Design the link between a hoist's rope and the load cell in its handle. With the top of the handle's plastic head as zero, the rope ends in a thimble 11 mm thick and 34 mm across, on a 16 mm shoulder bolt whose plain part is 40 mm long and whose axis is at 88 mm; the load cell, 74 mm across, has its upper face at -6 mm, with six M6 threads on a 63 mm circle, and must be touched only outside 48 mm diameter. The head hangs from the same part by three M4 screws, 44 mm from the axis, and a coiled cable surrounds it all at 61 mm radius. It carries 2 kN, and 6.2 kN if the load snags. Output is 150 handles a year.

The load is small for parts of this size. In a snag each ear bears on the bolt with 3.1 kN over 14 × 16 mm, or 14 MPa, so plain C45 is ample and the standard parts set the shape.

The fork is 50 mm round, milled to 40 mm across flats to suit the bolt's plain length. A 12 mm slot gives the thimble 0.5 mm on each side, and 3 mm below it to rock. The pin's hole is reamed through both ears at once.

A 100 mm flange, 10 mm thick, lies on the head and takes its three screws, well inside the coiled cable. Below it a 74 mm boss passes through the head to the cell. A recess 48 mm across and 1 mm deep keeps the contact to the cell's rim, so the middle is free to flex and measure.

All but the fork is round, so it is turned from bar, then milled and drilled.

The model, in CadQuery:

```python
"""Clevis."""

from math import cos, radians, sin
import cadquery as cq

CLEAR = {3: 3.4, 4: 4.5, 5: 5.5, 6: 6.6, 8: 9, 10: 11, 12: 13.5, 16: 17.5, 20: 22}
HEAD_BOSSES = (60, 180, 300)
HEAD_SCREW_R = 44
CLEVIS_D, CLEVIS_H, CLEVIS_FLANGE, CLEVIS_FLATS, CLEVIS_SLOT, CLEVIS_ROOT, CLEVIS_PIN = 50, 108, (100, 10), 40, 12, 68, (16, 88)
CELL_D, CELL_Z, CELL_PCD, CELL_SCREWS, CELL_RECESS = 74, (-6, -36), 63, 6, 48


def polar(radius, angle):
    return radius * cos(radians(angle)), radius * sin(radians(angle))


HEAD_SCREWS = [polar(HEAD_SCREW_R, a) for a in HEAD_BOSSES]

(flange, t), (pin, pin_z) = CLEVIS_FLANGE, CLEVIS_PIN

spigot = (
    cq.Workplane("XY", origin=(0, 0, CELL_Z[0]))
    .circle(CELL_D / 2)
    .extrude(-CELL_Z[0])
    .faces("<Z")
    .edges()
    .chamfer(0.5)
)
recess = cq.Workplane("XY", origin=(0, 0, CELL_Z[0])).circle(CELL_RECESS / 2).extrude(1)
stem = cq.Workplane("XY").circle(CLEVIS_D / 2).extrude(CLEVIS_H).faces(">Z").edges().chamfer(3)

slot = cq.Workplane("XY", origin=(0, 0, CLEVIS_ROOT)).rect(CLEVIS_D + 2, CLEVIS_SLOT).extrude(CLEVIS_H)
flats = (
    cq.Workplane("XY", origin=(0, 0, CLEVIS_ROOT))
    .pushPoints([(0, s * (CLEVIS_FLATS / 2 + 5)) for s in (1, -1)])
    .rect(CLEVIS_D, 10)
    .extrude(CLEVIS_H)
)
pin_hole = cq.Workplane("XZ", origin=(0, 0, pin_z)).circle(pin / 2).extrude(CLEVIS_D, both=True)
cell_holes = (
    cq.Workplane("XY")
    .polarArray(CELL_PCD / 2, 30, 360, CELL_SCREWS)
    .circle(CLEAR[6] / 2)
    .extrude(2 * t, both=True)
)
head_holes = cq.Workplane("XY").pushPoints(HEAD_SCREWS).circle(CLEAR[4] / 2).extrude(2 * t, both=True)

result = (
    cq.Workplane("XY")
    .circle(flange / 2)
    .extrude(t)
    .faces(">Z")
    .edges()
    .chamfer(1)
    .union(spigot)
    .union(stem)
    .cut(recess)
    .cut(slot)
    .cut(flats)
    .cut(pin_hole)
    .cut(cell_holes)
    .cut(head_holes)
)
```
